Fixed core of a drone's outrunner motor: it carries the stator outside and the shaft's two bearings inside. Heights are from the top of the pod's deck, on the rotor's axis.

- Deck: 3 mm thick, with a 24.05 mm hole and four 3.4 mm holes at radius 15.5, for M3 x 6 screws from below.
- Stator: bore 24, from 6 to 21 high. Its winding, from 35 mm diameter outward, hangs 2.5 lower. Its leads, 2.5 thick, pass the deck 23 from the axis.
- Bearings 698 (8 x 19 x 6): from 2.5 to 8.5 and from 15.5 to 21.5. The lower one takes the thrust. The upper outer ring must float on a wave spring, 0.8 high when fitted, that gives 25 N.

Thrust is 105 N upward, peak torque 3 N m, speed 6,500 rpm. It runs warm, in damp and spray. 1,200 a year.

Everything here is round and must be concentric, so I turn it from 6061-T6 bar and anodise it. Steel would add weight at the end of an arm.

A 24 mm pilot centres it in the deck. The 38 mm flange is 3 mm thick, tapped through for the four screws, and stays inside the leads. A 27 mm step lifts the stator, so that its winding clears the flange by 0.5 mm. The stator is glued on the tube above: 3 N m at 12 mm radius is 250 N, over 1,130 mm² only 0.2 MPa.

The lower bearing goes in from below, against a shoulder at 8.5, so thrust pushes it home. Its seat is 18.99 mm, a light press. Some 50 K of warming uses that up, and then thrust and spring still hold the ring on its shoulder. The upper seat is 19.01 mm, so that ring slides; its shoulder, at 14.7, leaves the spring's 0.8 mm. Both seats are masked for anodising: a 10 µm layer would narrow them by some 0.01 mm, which tightens the press and takes the upper ring's play.

CAD program (CadQuery, mm):

```python
"""Motor base. Its z = 0 lies 5.5 below the top of the pod's deck, so stations here are 5.5 more than the heights in the text."""

import cadquery as cq

DECK = (2.5, 5.5)
BASE_ANGLES = (45, 135, 225, 315)
BASE_SCREW_R = 15.5
BEARING_D = 19
BEARING_W = 6
BEARING_ZS = (8, 21)
BEARING_SEAT = BEARING_D - 0.01
FLOAT_SEAT = BEARING_D + 0.01
PRELOAD_GAP = 0.8
STATOR_BORE = 24
STATOR_Z = 11.5


def turned(profile):
    """Revolves a closed row of (diameter, station)."""
    points = [(d / 2, s) for d, s in profile]
    return cq.Workplane("XZ").polyline(points).close().revolve(360, (0, 0, 0), (0, 1, 0))


BASE_TOP = BEARING_ZS[1] + BEARING_W - 0.5
BASE_OUTSIDE = [(STATOR_BORE - 0.6, DECK[0]), (STATOR_BORE, DECK[0] + 0.3), (STATOR_BORE, DECK[1]), (38, DECK[1]), (38, 8.5), (27, 8.5), (27, STATOR_Z),
                (STATOR_BORE - 0.04, STATOR_Z), (STATOR_BORE - 0.04, BASE_TOP - 0.4), (STATOR_BORE - 0.8, BASE_TOP)]
BASE_INSIDE = [(BEARING_D + 0.6, DECK[0]), (BEARING_SEAT, DECK[0] + 0.3), (BEARING_SEAT, BEARING_ZS[0] + BEARING_W), (16, BEARING_ZS[0] + BEARING_W),
               (16, BEARING_ZS[1] - PRELOAD_GAP), (FLOAT_SEAT, BEARING_ZS[1] - PRELOAD_GAP), (FLOAT_SEAT, BASE_TOP - 0.3), (BEARING_D + 0.6, BASE_TOP)]

base = turned([*BASE_OUTSIDE, *reversed(BASE_INSIDE)])
screw_holes = (
    cq.Workplane("XY", origin=(0, 0, DECK[1]))
    .polarArray(BASE_SCREW_R, BASE_ANGLES[0], 360, len(BASE_ANGLES))
    .circle(3 / 2)
    .extrude(3)
)

result = base.cut(screw_holes)
```
